Please draw the tyre for a small robot that runs indoors on hard floors. Its rim has a seat 50 mm across and 23.2 wide, between two lips 1.4 wide and 53.6 across. The axle runs 33.5 above the floor, which fixes the outside diameter at 67. On the inner side there are screw heads 14.35 from the wheel's middle plane, so stay clear of those.

Each wheel carries up to 5 N and pushes with up to 1.5 N. The robot should stay light, and the tyre must sit tight without adhesive, because learners put it on with their fingers. Two per robot makes 4,000 a year.

Grip by stretch alone asks for an elastic rubber, so I choose natural rubber, pressed in a mould. The beads are moulded at 48.5 mm, 3 % under the rim's seat, and fill the 23.2 between the lips. The sidewalls run out over the lips to 26 wide, 1.35 mm clear of the screw heads.

The tyre is hollow, with walls of 2.3. Filling it would add π(31.2² − 25²) × 18.6 = 20 cm³, about 20 g a wheel. The core inside is 62.4 across, so the beads stretch 62.4/48.5, or 29 %, as the tyre is stripped off; natural rubber takes that easily.

Four grooves round the tread are 0.6 deep and leave 1.7 of wall. Slanted cuts, 60 to a row, divide the ribs on either side of the middle one into blocks. Those in the shoulders stop 0.2 to 0.6 mm short of the outer grooves, so a narrow strip still joins the shoulder blocks. Segments round the mould form the pattern and draw outwards.

CAD program (FreeCAD, mm):

```python
"""Tyre. Hollow tyre, as moulded: its beads are 3 % under the rim's seat, and are stretched on between the lips."""

import math

import FreeCAD as App
import Part
from FreeCAD import Vector

WHEEL_D = 67
WHEEL_W = 26
LIP_R = 26.8
LIP_W = 1.4
SEAT_R = 25
TYRE_WALL, TYRE_STRETCH, TYRE_SHOULDER = 2.3, 0.75, 2.4
TREAD_DEPTH, TREAD_BLOCKS, GROOVE_W, SIPE_W, SIPE_LEAN, GROOVES = 0.6, 60, 0.9, 0.8, 25, (-6.6, -2.2, 2.2, 6.6)
X, Y, Z = Vector(1, 0, 0), Vector(0, 1, 0), Vector(0, 0, 1)


def outline(*corners):
    """A closed face in the XZ plane through corners (r, z) or (r, z, radius)."""
    points = [Vector(c[0], 0, c[1]) for c in corners]
    path = []
    for i, corner in enumerate(corners):
        p = points[i]
        if len(corner) == 2:
            path.append([p])
            continue
        radius = corner[2]
        before = (points[i - 1] - p).normalize()
        after = (points[(i + 1) % len(points)] - p).normalize()
        angle = before.getAngle(after) / 2
        setback = radius / math.tan(angle)
        middle = (before + after).normalize() * (radius / math.sin(angle) - radius)
        path.append([p + before * setback, p + middle, p + after * setback])
    edges = []
    for i, step in enumerate(path):
        edges.append(Part.LineSegment(path[i - 1][-1], step[0]).toShape())
        if len(step) == 3:
            edges.append(Part.Arc(*step).toShape())
    return Part.Face(Part.Wire(edges))


def spun(*corners):
    """A profile of (r, z) corners revolved about z."""
    return outline(*corners).revolve(Vector(0, 0, 0), Z, 360)


r, w, lip, bead = WHEEL_D / 2, WHEEL_W / 2, WHEEL_W / 2 - LIP_W, SEAT_R - TYRE_STRETCH
half = [(r, w, TYRE_SHOULDER), (LIP_R + 1.5, w), (LIP_R, w - 0.4), (LIP_R, lip), (bead, lip), (bead, lip - TYRE_WALL), (LIP_R, lip - TYRE_WALL), (r - TYRE_WALL, w - TYRE_WALL, 1)]
tyre = spun(*half, *[(c[0], -c[1], *c[2:]) for c in half[::-1]])
for z in GROOVES:
    tyre = tyre.cut(spun((r - TREAD_DEPTH, z - GROOVE_W / 2), (r + 1, z - GROOVE_W), (r + 1, z + GROOVE_W), (r - TREAD_DEPTH, z + GROOVE_W / 2)))

ribs = [(side * (GROOVES[2] + GROOVES[3]) / 2, 0.5, -side * SIPE_LEAN, GROOVES[3] - GROOVES[2] + 0.4, TREAD_DEPTH - 0.2, 0) for side in (-1, 1)]
shoulders = [(side * (w - 2.8), 0, side * SIPE_LEAN, 5.6, TREAD_DEPTH + 0.2, side * -10) for side in (-1, 1)]
sipes = []
for z, stagger, lean, length, depth, dip in ribs + shoulders:
    box = Part.makeBox(2 * depth, SIPE_W, length, Vector(-depth, -SIPE_W / 2, -length / 2))
    seat = App.Placement(Vector(r, 0, z), App.Rotation(X, lean) * App.Rotation(Y, dip))
    for k in range(TREAD_BLOCKS):
        turn = App.Placement(Vector(0, 0, 0), App.Rotation(Z, 360 * (k + stagger) / TREAD_BLOCKS))
        sipes.append(box.transformed((turn * seat).toMatrix()))

result = tyre.cut(sipes).removeSplitter()
Part.show(result)
```
